The middle leg of our warehouse robot has a long window in its sheet top, above the battery. Please design what closes it from below. A person may put a foot on it: 800 N anywhere.

From the leg's tip (y), its centreline (x) and the floor (z):
- The window is 62 mm wide, from y = 28 to 1,147; the sheet's underside is at z = 267. The sheet slides on and off lengthwise.
- Supports at z = 255: a post at y = 28 to 48 with two M8 threads at x = ±18, and plates at y = 330 to 350 and 1,218 to 1,238, each with an M8 thread in the middle.
- The battery's top is at z = 240; its folded lifting eyes reach 252 near y = 575 and 1,075. Its terminals reach 263, at x = ±48 to ±82 and y = 1,091 to 1,131.
- The space over the battery must breathe at y = 1,125.

Yearly need: 150.

A foot between the two rear supports, 868 mm apart, is the worst load: 800 N × 868 / 4 = 174 N m, if the bar rests freely on them. A flat bar of 90 × 12 mm fills the height between supports and sheet and would then see 80 MPa, well inside S355. It would sag 4 mm in the middle, over 15 mm of air. Over the lifting eyes, a bar that rested freely on these two supports would sag up to 2.9 mm of the 3 mm there, too close for its own weight and the tolerances. But this one runs on to the post, 312 mm ahead of the middle support's rear edge, and the post's screws hold its end down. With the foot in the middle, that puts a counter-moment of 3 × 800 N × 868² / (16 × (868 + 312)) = 96 N m over the middle support. The sag over the eyes is then 1.5 mm at most, wherever the foot stands, and 1.5 mm stays free.

At 90 mm it laps under the window's edges by 14 mm a side and passes the battery's terminals by 3 mm, so it can't be made wider. It runs from y = 25 to 1,248, past the window and over the last support.

It is sawn from flat bar and drilled. All four M8 screws are countersunk, so the sheet can slide over them. Two 6 mm holes at y = 1,125 let the battery space breathe.

The part in build123d (millimetres):

```python
"""Middle strip. The solid's z counts from its underside, which lies 255 above the floor; x and y are the brief's."""

from build123d import *

PLATE = 20
SHEET = 3  # the leg's top
DECK_Z = 270
LID_Z = DECK_Z - SHEET
STRIP_W = 90
STRIP_Z = (255, LID_Z)
STRIP_START_Y = 25
STRIP_RELIEF = (540, 810, 7)  # from, to, depth; not cut in this strip
MIDDLE_STRIP_HOLES = 18, (38, 1125)  # a pair at either end of the window: x, and y of the screws in front and of the vents over the battery
PARTITION_Y = (330, 1218)
UP = (0, 0, 1)
RIGHT = (1, 0, 0)
BACK = (0, 1, 0)
SIDES = (1, -1)
CUT = Mode.SUBTRACT
ON = (Align.CENTER, Align.CENTER, Align.MIN)
CLEAR = {3: 3.4, 4: 4.5, 5: 5.5, 6: 6.6, 8: 9, 10: 11, 12: 13.5, 16: 17.5}


def seat(point, axis=UP):
    """A place on a face; its z is the axis that points out of the face."""
    across = (1, 0, 0) if axis[2] or not axis[1] and not axis[0] else (-axis[1], axis[0], 0)
    return Location(Plane(point, x_dir=across, z_dir=axis))


def within(frames, places):
    return [f * p for f in frames for p in places]


def span(centre, size):
    return centre - size / 2, centre + size / 2


def symmetric(half):
    """A whole outline from its right-hand half."""
    return [*half, *[(-p[0], *p[1:]) for p in reversed(half)]]


def block(x, y, z, mode=Mode.ADD):
    with Locations((sum(x) / 2, sum(y) / 2, sum(z) / 2)):
        Box(abs(x[1] - x[0]), abs(y[1] - y[0]), abs(z[1] - z[0]), mode=mode)


def outline(points, radius=0):
    """A sketch through corners (u, v), or (u, v, radius of that corner)."""
    with BuildSketch() as sketch:
        with BuildLine():
            Polyline(*[p[:2] for p in points], close=True)
        make_face()
        for p in points:
            if r := p[2] if len(p) > 2 else radius:
                fillet(sketch.vertices().sort_by_distance((*p[:2], 0))[0], r)
    return sketch.sketch


def prism(sketch, axis, reach, mode=Mode.ADD):
    """Extrudes a sketch along "x" (its u, v are y, z), "y" (x, z) or "z" (x, y) between two coordinates."""
    plane = {"x": Plane.YZ.offset(reach[0]), "y": Plane.XZ.offset(-reach[0]), "z": Plane.XY.offset(reach[0])}[axis]
    extrude(plane * sketch, amount=reach[1] - reach[0], dir={"x": RIGHT, "y": BACK, "z": UP}[axis], mode=mode)


def drill(places, d, depth, start=0):
    """Holes into the face of each seat, from start below it."""
    with Locations(*[p * Pos(0, 0, -start - depth) for p in places]):
        Cylinder(d / 2, depth, align=ON, mode=CUT)


def countersink(places, size, depth):
    """Clearance holes for ISO 10642 screws."""
    drill(places, CLEAR[size], depth)
    with Locations(*[p * Pos(0, 0, -0.62 * size) for p in places]):
        Cone(size / 2, 1.12 * size, 0.62 * size, align=ON, mode=CUT)


MIDDLE_STRIP_SCREWS = [seat((0, y + PLATE / 2, LID_Z)) for y in PARTITION_Y]
STRIP_POST_SCREWS, STRIP_VENTS = [[seat((s * MIDDLE_STRIP_HOLES[0], y, LID_Z)) for s in SIDES] for y in MIDDLE_STRIP_HOLES[1]]
STRIP_T = STRIP_Z[1] - STRIP_Z[0]


def strip(corners, screws, relieved=True):
    with BuildPart() as bar:
        prism(outline(corners), "z", (0, STRIP_T))
        countersink([seat((0, p.position.Y, STRIP_T)) for p in screws], 8, STRIP_T)
        if relieved:
            block(span(0, STRIP_W), STRIP_RELIEF[:2], (0, STRIP_RELIEF[2]), CUT)
    return bar.part


home = Pos(0, 0, -STRIP_Z[0])
with BuildPart() as bar:
    add(strip(symmetric([(STRIP_W / 2, STRIP_START_Y), (STRIP_W / 2, PARTITION_Y[1] + PLATE + 10)]), MIDDLE_STRIP_SCREWS, False))
    countersink(within([home], STRIP_POST_SCREWS), 8, STRIP_T)
    drill(within([home], STRIP_VENTS), 6, STRIP_T)

result = bar.part
```
